At the back of a drive a removable plate gives access to the control board, and the joint under it must resist hose water after repeated opening. Measured from the housing's lower edge and its middle, the joint face is 158.5 mm high and 95 to 98 wide with trimmed lower corners; its opening leaves a wall of 3.5 at the sides and bottom and ends at a height of 147. Six M4 screws at ±40.5, at heights of 25, 103 and 145, stand in bosses of radius 4 that reach into the opening. Each passes through an aluminium ring, 7.9 across and 1.0 thick, that sets the gap, seals the screw's hole and must not get lost when the plate comes off; 6,000 drives are made a year.

Repeated opening speaks for a soft seal that needs no sealant. This one is closed-cell EPDM foam, 1.5 thick, which the rings let close to 1.0.

The frame follows the housing's outline, is 3.5 wide along the sides and bottom, and covers the whole solid band above 147. It is cut flat from sheet on a steel-rule die.

Round each screw the inner edge swells to a radius of 7, so the ring has at least about 3 of foam all round it. On the inner side this foam overhangs the boss and only holds the ring; the ring's own faces seal the screw's hole. The holes are 7.0 and grip the 7.9 rings by 0.9, because a steel-rule die holds a hole in soft foam only to about ±0.4. Holes of 7.7 would grip by only 0.2, and one that came out at 8.1 would let its ring drop onto the board. At 7.0 a grip of at least 0.5 is left, and all six rings stay in the gasket when the plate is taken off.

CAD program (build123d, mm):

```python
"""Plate gasket."""

import math
from functools import cache
from build123d import *

SHAFT_HEIGHT = 48
DRAFT = 0.6
HALF = SHAFT_HEIGHT
WALL = 3.5
GASKET = 1.5
STOP_D = 7.9
STOP_GRIP = 0.9  # at least 0.5 is left when the die cuts a hole 0.4 too wide
SKIRT_Z = 79
LEG_FOOT = [(38, 0), (43, 2.5), (47.6, 17)]  # the trimmed lower corner
SHOULDER_TOP, RIDGE_HALF, RIDGE_TOP = 155.1, 24, 158.5
PLATE_SCREWS = [(side * 40.5, z) for z in (25, 103, 145) for side in (-1, 1)]
GASKET_EAR_R = 7
WINDOW_TOP = 147


def slope(angle):
    return math.tan(math.radians(angle))


@cache
def rear_outline(inset=0.0, top=None, boss_r=0):
    """The housing's rear face seen from behind, its height along Y: with its ridge, or cut level at top."""
    half = lambda z: HALF + (z - SKIRT_Z) * slope(DRAFT)
    right = [*LEG_FOOT[:2], (half(LEG_FOOT[2][1]), LEG_FOOT[2][1]), (half(SHOULDER_TOP), SHOULDER_TOP)]
    with BuildSketch() as outline:
        Polygon(*right, *[(-x, z) for x, z in right[::-1]], align=None)
        if top is None:
            with Locations((0, SHOULDER_TOP)):
                Trapezoid(2 * RIDGE_HALF + 0.6, RIDGE_TOP - SHOULDER_TOP, 85, align=(Align.CENTER, Align.MIN))
        if inset:
            offset(amount=-inset, kind=Kind.INTERSECTION)
        if top is not None:
            with Locations((0, top)):
                Rectangle(120, 30, align=(Align.CENTER, Align.MIN), mode=Mode.SUBTRACT)
        if boss_r:
            for x, z in PLATE_SCREWS:
                corner = 10 if z > WINDOW_TOP - boss_r else 0
                with Locations((x + math.copysign(5, x), z + corner / 2)):
                    RectangleRounded(2 * boss_r + 10, 2 * boss_r + corner, boss_r - 0.2, mode=Mode.SUBTRACT)
    return outline.sketch


with BuildPart() as gasket:
    with BuildSketch():
        add(rear_outline())
        add(rear_outline(WALL, WINDOW_TOP, GASKET_EAR_R), mode=Mode.SUBTRACT)
        with Locations(*PLATE_SCREWS):
            Circle((STOP_D - STOP_GRIP) / 2, mode=Mode.SUBTRACT)
    extrude(amount=GASKET)

result = gasket.part
```
